- Removable bottom of a wooden tissue box. It carries the carton, slides out lengthwise for refilling, and must stay shut by itself.
- Datum: the closed end wall's inner face, and the ledge on which the board runs.
- Side grooves 3.3 mm high, their floors 129 mm apart, in walls 122 mm apart.
- In the closed end wall, a slot 2.5 mm high and 4.5 mm deep, level with the ledge.
- The box's other end is at 261 mm. A 14 mm wide pull bar goes under the board there, flush with that end when shut; it can move 1 mm further in.
- A tight carton presses down with 10 N.
- After a 10 N push, a finger must open it with 10 N at most. It mustn't slide out under its own weight, about 0.8 N with the bar.
- Dry winters, damp summers. 500 a year.

Damp rules out solid wood: pine could swell about 1 mm over this width. MDF, 3 mm thick, barely moves and fills the 3.3 mm grooves with 0.3 mm of play. The width is 128.5 mm, 0.25 mm short of each groove's floor. Across the 122 mm span, 10 N gives only 0.4 MPa.

To hold it shut, the leading end wedges in the 2.5 mm slot. A 12° bevel on the inner face takes the tip down to 1.88 mm, so the nose binds 3 mm in, with 1.5 mm left to the slot's floor. At a friction of 0.35, a 10 N push takes about 5 N to undo. The length is 3 + 261 = 264 mm. A 1 mm chamfer on the outer face helps the tip over the slot's lower edge and leaves 0.88 mm at the very end.

The board is sawn from a ripped strip, then both running edges are routed in one set-up. The bevel is gauged from the outer face, so the sheet's thickness doesn't shift the wedge.

The model, in CadQuery:

```python
"""Sliding bottom. Trailing end at x = 0, outer face on z = 0."""

from math import radians, tan
import cadquery as cq

CAVITY_L = 247  # takes flat tissue cartons up to 243 x 118 x 64
CAVITY_W = 122
WALL_T = 13
PANEL_T = 3  # top panel and sliding bottom
FACING_T = 1
SIDE_PLAY = 0.25  # at each edge of the bottom
GROOVE_D = 3.5
LEAD_IN = 1  # on the outer face of the leading edge
SEAT_W = 2.5
NOSE_L = 3  # in the seat
BEVEL = 12  # degrees, under the friction angle
NIP = 0.02  # the wedge's interference when the pull is flush
NOSE_T = SEAT_W + NIP - NOSE_L * tan(radians(BEVEL))
BEVEL_L = (PANEL_T - NOSE_T) / tan(radians(BEVEL))
PULL_W = WALL_T + FACING_T
BOTTOM_L = CAVITY_L + PULL_W + NOSE_L
BOTTOM_W = CAVITY_W + 2 * (GROOVE_D - SIDE_PLAY)

bottom = (
    cq.Workplane("XZ")
    .moveTo(0, 0)
    .lineTo(-BOTTOM_L + LEAD_IN, 0)
    .lineTo(-BOTTOM_L, LEAD_IN)
    .lineTo(-BOTTOM_L, NOSE_T)
    # Bevel of the nose, on the inner face
    .lineTo(-BOTTOM_L + BEVEL_L, PANEL_T)
    .lineTo(0, PANEL_T)
    .close()
    .extrude(BOTTOM_W / 2, both=True)
)

result = bottom
```
